Closing the top of a server node, this cover ducts the cooling air, shields the electronics and comes off without tools by sliding 8 mm back and lifting. Lengths run from the node's face, widths from its centre and heights from the tray's underside, in mm: the front panel ends at 22.5 and the rear casting at 501; the tray's rims are 212 apart outside and 53.5 high, stepping out to 215 below 43.5; and slots in them hold 4.2 pins at lengths 65, 187 and 397, height 48.5, when closed. A latch with an 18 mm button at (338, 88) and 3 mm pegs at (360, 88) and (370, 88) is fixed from below, the bay is 57 high, the cover must make earth contact along both rims, and 50,000 are made a year.

The cover is a shallow channel of 1.0 mm galvanised steel, made in a progressive die. It runs from 23 to 501 mm, so it starts 0.5 mm behind the panel and reaches over the rear casting. Its top is at 55.5 mm.

The skirts stand 0.3 mm outside the rims and end at 44 mm, just above the tray's step. At 214.6 mm over all, they stay inside the tray's width. Six 4.15 mm holes take clinched pins that point inward into the slots.

Eight dimples in each skirt, 0.5 mm high, bridge the 0.3 mm gap and press on the rim with 0.2 mm of spring. They make the earth contact.

The button has an 18.8 mm hole and the latch's pegs 3.1 mm holes. Opposite the button, a dish 18 mm wide at its floor and 0.9 mm deep gives the other thumb a hold for sliding the cover back.

The model, in FreeCAD:

```python
"""Cover."""

import FreeCAD as App
import Part
from FreeCAD import Vector

SHEET = 1.0
WIDTH, HEIGHT = 217, 55.5
RIM_Y = 106
RIM_Z = 53.5
PIN_SLOTS, PIN_Z, COVER_SLIDE = (73, 195, 405), 48.5, 8
COVER_X = (23, 501)
COVER_SKIRT = 44
BUTTON_AT = (338, 88)
BUTTON_D = 18
LATCH_PEGS = [(360, 88), (370, 88)]
COVER_DIMPLES = [(x, PIN_Z) for x in (35, 95, 135, 165, 245, 275, 335, 380)]    # earth contacts
DIMPLE_H, THUMB_DIMPLE_H = 0.5, 0.9         # the contacts spring the tray's walls 0.2 inward
CLINCH_D = 4.15


def block(width, top, r):
    """A block along the cover, with its two long top edges rounded."""
    length = COVER_X[1] - COVER_X[0]
    box = Part.makeBox(length, width, top - COVER_SKIRT, Vector(COVER_X[0], -width / 2, COVER_SKIRT))
    edges = [
        e for e in box.Edges
        if e.BoundBox.ZMin > top - 0.01 and e.BoundBox.XLength > length / 2 and e.BoundBox.YLength < 0.01
    ]
    return box.makeFillet(r, edges)


def emboss(body, origin, normal, r, h, t):
    """A flat-topped boss with 45 degree walls, pressed out of the face at origin, along normal."""
    boss = Part.makeCone(r + h, r, h, origin, normal)
    dish = boss.translated(normal * -t)
    return body.fuse(boss).cut(dish)


inner = RIM_Y + 0.3
result = block(2 * (inner + SHEET), HEIGHT, 2 * SHEET).cut(block(2 * inner, HEIGHT - SHEET, SHEET))

clinches = [
    Part.makeCylinder(CLINCH_D / 2, 2 * WIDTH, Vector(x - COVER_SLIDE, -WIDTH, PIN_Z), Vector(0, 1, 0))
    for x in PIN_SLOTS
]
button = Part.makeCylinder((BUTTON_D + 0.8) / 2, HEIGHT - RIM_Z, Vector(*BUTTON_AT, RIM_Z))
pegs = [Part.makeCylinder(3.1 / 2, HEIGHT - RIM_Z, Vector(x, y, RIM_Z)) for x, y in LATCH_PEGS]
result = result.cut(clinches + [button] + pegs)

thumb = Vector(BUTTON_AT[0], -BUTTON_AT[1], HEIGHT - SHEET)
result = emboss(result, thumb, Vector(0, 0, -1), BUTTON_D / 2, THUMB_DIMPLE_H, SHEET)
for x, z in COVER_DIMPLES:
    for s in (1, -1):
        result = emboss(result, Vector(x, s * inner, z), Vector(0, -s, 0), 1, DIMPLE_H, SHEET)

result = result.removeSplitter()
Part.show(result)
```
